Inside each wing a servo rides on a removable hatch. The wing's skin there is 2 mm foam, too soft for screws, so we need something behind it for the hatch to screw to.

Use the hatch's centre and the skin's inner face as datum. The hatch is 62 along the span by 52, 1.2 thick, with its inner face level with the skin's. The skin's opening is 62.6 × 52.6. Four holes in the hatch, 53 × 42 apart, take 2.2 × 6.5 tapping screws. The servo and its posts pass through with the hatch; they need 36 along the span by 35. The bay in the foam is 75 between ribs with R6 corners, and is free for 66 fore and aft.

The servo's rod pulls with up to 37 N. The hatch comes off for repairs many times. Four a year.

Screws that are undone often need solid plastic, and the rest should weigh next to nothing. So this is a thin frame with four posts, sintered in one piece from PA12.

The frame is 74.8 × 62 and 1.2 thick. It laps the skin by 6.1 at the ends and 4.7 at the sides, which is its bonding area. Its R6 corners follow the bay's.

The posts are Ø6 and 6 high, with 1.7 holes right through. A 6.5 screw passes the 1.2 hatch and has 5.3 left, so it grips nearly the full post.

The window is a cross, made of a 44 × 46 and a 56 × 32 rectangle. It lets the servo through and still leaves material round each post. Along its outer edges it leaves a ledge 3 wide, on which the hatch bears.

CAD program (CadQuery, mm):

```python
"""Servo frame."""

import cadquery as cq

PLAY = 0.2
PILOT = 1.7
PANEL_JOINT = 296
RIB = 3
CUTTER_R = 6
SERVO_BAY = (PANEL_JOINT + RIB, 374)
SERVO_HATCH = (62, 52, 1.2)
SERVO_WINDOW = (44, 38)
SERVO_HATCH_SCREWS = (53, 42)


def rounded_plate(length, width, radius):
    return (
        cq.Workplane("XY")
        .box(length, width, SERVO_HATCH[2], centered=(True, True, False))
        .edges("|Z")
        .fillet(radius)
    )


start, end = SERVO_BAY
part = (
    rounded_plate(end - start - PLAY, SERVO_HATCH[1] + 10, CUTTER_R)
    .cut(rounded_plate(SERVO_WINDOW[0], SERVO_HATCH[1] - 6, 2))
    .cut(rounded_plate(SERVO_HATCH[0] - 6, SERVO_WINDOW[1] - 6, 2))
)
screws = cq.Workplane("XY").rarray(*SERVO_HATCH_SCREWS, 2, 2)
part = part.union(screws.circle(3).extrude(6))
part = part.cut(screws.circle(PILOT / 2).extrude(6))

result = part
```
